This part carries the rotating rectifier, and insulates its two poles from each other and from the shaft. A circlip holds it against a 92 mm shoulder on an 80.09 mm seat.

Radii are from the shaft's axis. Two aluminium half rings lie on its shoulder side, opposite each other, from 58 to 98 mm and over 140 degrees each. Each has two M6 screws at 78 mm, 25 degrees either side of its middle, and three diodes at 78 mm, at 0 and ±50 degrees, whose M6 studs stand 5 mm out of its back. A varistor 32 mm across takes an M6 screw at 80 mm, midway between the rings. Three leads of 5.6 mm pass through outside the rings, 120 degrees apart, one of them in line with a ring's middle.

All must pass a 320 mm bore. At 1,500 rpm each ring pulls with 0.175 x 157² x 0.061 = 260 N. The diodes run hot. 300 a year.

One disc has to insulate, hold threads and stay strong beside hot diodes. G10, a glass-fibre laminate, does all three. At 300 a year it is milled from 12 mm sheet, then drilled and tapped in a jig.

- **Thickness 12 mm.** The M6 threads are two diameters long, and each ring screw holds only 130 N. The diode studs end 7 mm short of the far face.
- **Six holes of 10 mm.** They leave 2 mm of air round each live stud.
- **Outside 230 mm.** The leads' 7 mm holes lie at 107 mm radius. That is 5.5 mm clear of the half rings, with 4.5 mm of laminate left outside them.
- **Bore 80 mm.** It is a press fit of 0.09 mm on the seat. From a half ring to the shaft's shoulder, 12 mm of bare laminate remain as insulation.

The fifth thread, between the rings, takes the varistor.

The part in build123d (millimetres):

```python
"""Rectifier hub."""

import math
from functools import cache
from build123d import *

RECTIFIER_T = 12
DIODE_R = 78
DIODE_ANGLES = (-50, 0, 50)
PLATE_SCREW_ANGLES = (-25, 25)
RECTIFIER_D = 230
LEAD_HOLE_R = 107
LEAD_ANGLES = (60, 180, 300)
VARISTOR_R = 80
RECTIFIER_SEAT = 80
ADD = Mode.ADD
CUT = Mode.SUBTRACT
X = Vector(1, 0, 0)


def polar(r, angle):
    return r * math.cos(math.radians(angle)), r * math.sin(math.radians(angle))


def outline(corners):
    """A polygon; a third number rounds that corner."""
    with BuildSketch() as sketch:
        Polygon(*[c[:2] for c in corners], align=None)
        for u, v, r in (c for c in corners if len(c) > 2):
            fillet(sketch.vertices().sort_by_distance((u, v, 0))[0], r)
    return sketch.sketch


def disc(d, bore=0, at=(0, 0)):
    with BuildSketch() as sketch, Locations(at):
        Circle(d / 2)
        if bore:
            Circle(bore / 2, mode=CUT)
    return sketch.sketch


def shaped(section):
    return outline(section) if isinstance(section, list) else section


def along_x(section, x0, x1, mode=ADD):
    """Extrudes a section drawn in (y, z)."""
    extrude(Plane.YZ.offset(x0) * shaped(section), x1 - x0, dir=X, mode=mode)


def bosses(d, places, way, length, mode=ADD):
    add([Solid.make_cylinder(d / 2, length, Plane(p, z_dir=way)) for p in places], mode=mode)


def holes(d, places, way, depth):
    bosses(d, places, way, depth, CUT)


def on_x(x, spots):
    return [(x, y, z) for y, z in spots]


DIODE_SPOTS = [polar(DIODE_R, a) for a in DIODE_ANGLES]
PLATE_SCREWS = [polar(DIODE_R, a) for a in PLATE_SCREW_ANGLES]
LEAD_HOLES = [polar(LEAD_HOLE_R, a) for a in LEAD_ANGLES]
DIODE_HOLE = 10
LEAD_HOLE = 7


def opposed(spots):
    return [(s * u, s * v) for s in (1, -1) for u, v in spots]


@cache
def make_rectifier_hub():
    """Insulates the two diode plates; the armature's leads pass through its rim."""
    with BuildPart() as part:
        along_x(disc(RECTIFIER_D, RECTIFIER_SEAT), 0, RECTIFIER_T)
        holes(6, on_x(0, [*opposed(PLATE_SCREWS), (0, VARISTOR_R)]), X, RECTIFIER_T)
        holes(DIODE_HOLE, on_x(0, opposed(DIODE_SPOTS)), X, RECTIFIER_T)
        holes(LEAD_HOLE, on_x(0, LEAD_HOLES), X, RECTIFIER_T)
    return part.part


result = make_rectifier_hub()
```
